Two cross walls of a mobile robot's mild steel frame need tying together above each drive motor. Take the wheel axle's vertical plane and the floor as datum.

The walls' facing sides are 160 mm either way from the axle, and their ears end 165 mm above the floor. Between them the motor's round flange, 118 mm across, has its top at 134. The flange may rise 10 mm and must then be stopped by this part; in the worst case one whole side of the robot, 5 kN, lands there.

The part also carries electrics on its inner face: a servo drive (M4 holes 108 × 48 apart, on a diagonal) toward one end, and a radio or a brake chopper (M4 holes 128 apart) toward the other. A cable tray hangs on the outer face by three M5 screws, 148 apart, 218 above the floor. Covers begin at 228. Yearly need: 400.

This is a beam that also serves as a stop and a mounting plate. Flat 6 mm S235, laser-cut and tapped, does all three and welds to the walls.

The lower edge lies 144 above the floor, which gives the flange its 10 mm. The upper edge at 224 stays under the covers and leaves 6 mm above the tray's screws. With 5 kN in the middle of 320 mm the moment is 400 N m; on 6 × 80 mm that is 62 MPa, and about 77 across the tray's middle screw hole.

A straight lower edge would overlap the ears by only 21 mm. So each end has a foot, 20 mm wide, that reaches down to 124 and makes the weld 41 mm high. A 45-degree slope leads into each foot.

Four M4 threads take the two units. The radio and the chopper share one hole pattern, so the same rib serves both sides of the robot.

CAD program (OpenSCAD, mm):

```openscad
/*
Side rib.

Ties the bulkheads' ears together and carries electrics; its lower edge meets the
motor's flange and is the wheel's upper stop. Drawn lying: y is 0 at the lower edge
between the feet, 144 above the floor, and the inner face is at +z.
*/

$fn = 96;

RIB_T = 6;
BULKHEAD_X = 160;
SIDE_RIB_Z = [144, 224];
SIDE_RIB_FOOT = 124;
DUCT_SCREW_X = [-148, 0, 148];
DUCT_SCREW_Z = 218;
RIB_UNIT_X = 86;
RIB_UNIT_Z = 183;
eps = 0.1;

function ears(x, y = 0) = [[-x, -y], [x, y]];

SERVO_DRIVE_HOLES = ears(54, 24);
RADIO_HOLES = ears(64);  // the brake chopper has the same

low = SIDE_RIB_Z[0];
high = SIDE_RIB_Z[1];
foot = BULKHEAD_X - 20;

module through(places, d, thickness) {
    for (p = places)
        translate(p)
            cylinder(d = d, h = thickness + 2 * eps, center = true);
}

// Where the rib is tapped for the units that its copies carry.
function unit_holes() = let (y = RIB_UNIT_Z - low) [
    for (p = SERVO_DRIVE_HOLES) [RIB_UNIT_X, y] + p,
    for (p = RADIO_HOLES) [-RIB_UNIT_X, y] + p
];

module outline() {
    half = [
        [foot - low + SIDE_RIB_FOOT, low],
        [foot, SIDE_RIB_FOOT],
        [BULKHEAD_X, SIDE_RIB_FOOT],
        [BULKHEAD_X, high]
    ];
    polygon([
        for (p = half) [p[0], p[1] - low],
        for (i = [3:-1:0]) [-half[i][0], half[i][1] - low]
    ]);
}

module side_rib() {
    difference() {
        linear_extrude(height = RIB_T, center = true)
            outline();
        through(unit_holes(), 4, RIB_T);
        through([for (x = DUCT_SCREW_X) [x, DUCT_SCREW_Z - low]], 5, RIB_T);
    }
}

side_rib();
```
